A drone's two-bladed propeller folds for transport. Its hub is fixed under the motor and lets both blades swing by hand.
- Motor face: flat, with four M3 threads on a 20 mm circle, and in the middle a ground stud 11.00 mm across and 2 mm high that centres the hub.
- Blades: they pivot 18 mm either side of the axis. Each root is 4.5 mm thick with a 10.1 mm hole, and lies between a 1.5 mm plastic washer next to the hub and a wave washer 0.5 mm high when fitted.
- At full speed each blade pulls outward with 900 N. Together they lift 44 N and need up to 1.5 N m.
- Blades must be replaceable in the field.
- Outdoors, in rain; 80,000 a year.

The 900 N pull governs. It acts at the middle of the blade's root, 3.75 mm from the hub, and bends the pivot there with 3.4 N m. A post 9.9 mm thick with a 4 mm hole has a section modulus of 93 mm³, so the stress is 36 MPa, low for cast aluminium.

Both posts are therefore cast in one piece with a 6.5 mm plate, which is 30 mm round in the middle and 52 mm long. They are 6.5 mm high, exactly washer, root and wave washer. A large washer under an M4 screw closes each one, and undoing it frees the blade. The blades lie under the hub, so lift presses them against it and not on the screws.

After casting, the seat is faced and the 11.02 mm centring hole reamed in one chucking, because the propeller's balance depends on these two. The four M3 screw heads sink 3 mm into the plate. Paint keeps the weather off, with the machined faces masked.

CAD program (CadQuery, mm):

```python
"""Propeller hub."""

import cadquery as cq

DRAFT = 1.0
DIE_DRAFT = 1.5
M3_CLEAR = 3.4
SHAFT_HEAD = (11, 2)
HUB, HUB_T, HUB_PCD, BLADE_PIVOT = (52, 30), 6.5, 20, 18
HUB_PILOT = SHAFT_HEAD[0] + 0.02  # reamed, on the shaft's ground head
BLADE_ROOT = (22, 4.5)
WASHER_T = 1.5
WAVE_GAP = 0.5
BLADE_POST, POST_THREAD = 9.9, 8.2
BLADE_GRIP = WASHER_T + BLADE_ROOT[1] + WAVE_GAP

PIVOTS = [(BLADE_PIVOT, 0), (-BLADE_PIVOT, 0)]


def hub_casting():
    length, width = HUB
    arms = cq.Sketch().rect(length, 16).vertices().fillet(7.5)
    posts = (
        cq.Workplane("XY", origin=(0, 0, -HUB_T))
        .pushPoints(PIVOTS)
        .circle(BLADE_POST / 2)
        .extrude(-BLADE_GRIP, taper=DRAFT)
    )
    relief = (
        cq.Workplane("XY", origin=(0, 0, -SHAFT_HEAD[1]))
        .circle((HUB_PILOT + 0.4) / 2)
        .extrude(-(HUB_T - SHAFT_HEAD[1]), taper=-2 * DIE_DRAFT)
    )
    bolt_pockets = (
        cq.Workplane("XY", origin=(0, 0, -3.5))
        .polarArray(HUB_PCD / 2, 45, 360, 4)
        .circle(6 / 2)
        .extrude(-(HUB_T - 3.5), taper=-2 * DIE_DRAFT)
    )
    return (
        cq.Workplane("XY")
        .circle(width / 2)
        .extrude(-HUB_T, taper=2 * DIE_DRAFT)
        .union(cq.Workplane("XY").placeSketch(arms).extrude(-HUB_T, taper=2 * DIE_DRAFT))
        .union(posts)
        .cut(relief)
        .cut(bolt_pockets)
    )


pilot = cq.Workplane("XY").circle(HUB_PILOT / 2).extrude(-HUB_T)
bolt_holes = (
    cq.Workplane("XY")
    .polarArray(HUB_PCD / 2, 45, 360, 4)
    .circle(M3_CLEAR / 2)
    .extrude(-HUB_T)
)
post_ends = cq.Workplane("XY", origin=(0, 0, -HUB_T - BLADE_GRIP)).pushPoints(PIVOTS)
post_holes = post_ends.circle(3.3 / 2).extrude(HUB_T + BLADE_GRIP)
post_threads = post_ends.circle(4 / 2).extrude(POST_THREAD)

result = hub_casting().cut(pilot).cut(bolt_holes).cut(post_holes).cut(post_threads)
```
